Under a ring of gel lies a porous frit, swept by buffer from its rim to its centre. This part spreads the buffer evenly and seals the stack. Heights are from the joint between cap and base.

- Cap: a pocket 73 mm across with its roof at +5 mm, round a 38 mm boss on which the part must stay by itself. Buffer enters through the roof at one point, at 35 mm radius, 1 ml/min.
- Frit: 50 mm diameter, top at 0.
- Membrane: its rim is exposed from 26.2 to 30 mm radius, top at −1 mm, and needs an unbroken seal.
- Air must leave the pocket's roof when the cell is primed.
- For casting, the cap is screwed to a flat plate at height 0, and liquid gel must not get past the boss into the buffer's way.
- Touches protein; 4 to 50 °C, bleach. 300 a year.

Silicone of 40 Shore A seals under hand screws and is inert to the sample. Bead, lip and flutes are too fine to cut in soft rubber, so the part is compression-moulded. All features face up or down, so the mould has no undercut.

The body is 68 mm across and 5 mm thick, with a 37 mm bore that grips the 38 mm boss. The gap left round it is a ring channel. From there twelve flutes, 3 mm wide and 2 mm deep, run inwards along the top, where they also carry off air. Twelve 2.5 mm holes at 25 mm radius drop the buffer on the frit's edge.

Outside the holes a bead, 56.5 mm in mean diameter and 1.9 mm high, presses the membrane's rim with 0.9 mm of squeeze. Inside them a 0.8 mm lip of 41 mm diameter seals on the casting plate and, in a run, holds the frit down.

On a flat plate, though, the bead lands first: it reaches 1.1 mm lower than the lip, and the screws would have to crush it by its whole 1.9 mm, twice its squeeze in a run, to bring the cap down to height 0. The bead can't be shorter, as the membrane lies at −1 mm. The plate's designer is therefore asked for a groove for the bead, from 26.5 to 30.5 mm radius and 2.5 mm deep. It clears the bead by 0.6 mm below and at least 0.5 mm on each side, and the lip seals on the flat inside it.

The part in OpenSCAD (millimetres):

```openscad
// Fluted gasket. Its unbroken bead seals on the membrane. Buffer runs round the rim, along the flutes on top, which also
// take the air off the pocket's roof, and drops to the frit inside the bead. The lip inside the drop holes
// seals round the foot of the cap's boss on the casting plate, and holds the frit down in a run.

$fn = 96;
eps = 0.01;

POCKET_H = 5;
MEMBRANE_T = 0.1;
WELL_H = 1.1;

// 40 Shore A, stretched on the cap's boss
GASKET_D = 68;
GASKET_BORE = 37;
GASKET_T = POCKET_H;

BEAD_D = 56.5;
BEAD_FOOT = 2.4;
BEAD_CREST = 1;
BEAD_SQUEEZE = 0.9;
BEAD_H = WELL_H - MEMBRANE_T + BEAD_SQUEEZE;  // the casting plate needs a groove that clears it

LIP_D = 41;
LIP_FOOT = 1.2;
LIP_CREST = 0.4;
LIP_H = 0.8;  // squeezed by its whole height

FLUTES = 12;
FLUTE_W = 3;
FLUTE_H = 2;
DROP_R = 25;
DROP_D = 2.5;
SMALL_FN = 32;  // facets of the drop holes and flute ends

module around() {
    for (i = [0 : FLUTES - 1])
        rotate(i * 360 / FLUTES)
            children();
}

// Section of a ring under the gasket, tapering from foot to crest
module ridge(d, foot, crest, height) {
    polygon([
        [(d - foot) / 2, eps],
        [(d - foot) / 2, 0],
        [(d - crest) / 2, -height],
        [(d + crest) / 2, -height],
        [(d + foot) / 2, 0],
        [(d + foot) / 2, eps]
    ]);
}

// Ring with its drop holes
module plate() {
    linear_extrude(GASKET_T)
        difference() {
            circle(d = GASKET_D);
            circle(d = GASKET_BORE);
            around()
                translate([DROP_R, 0])
                    circle(d = DROP_D, $fn = SMALL_FN);
        }
}

// Round-ended at the drop holes, open at the rim
module flutes() {
    translate([0, 0, GASKET_T - FLUTE_H])
        linear_extrude(FLUTE_H + eps)
            around()
                hull()
                    for (x = [DROP_R, GASKET_D - DROP_R])
                        translate([x, 0])
                            circle(d = FLUTE_W, $fn = SMALL_FN);
}

union() {
    difference() {
        plate();
        flutes();
    }
    rotate_extrude() {
        ridge(BEAD_D, BEAD_FOOT, BEAD_CREST, BEAD_H);
        ridge(LIP_D, LIP_FOOT, LIP_CREST, LIP_H);
    }
}
```
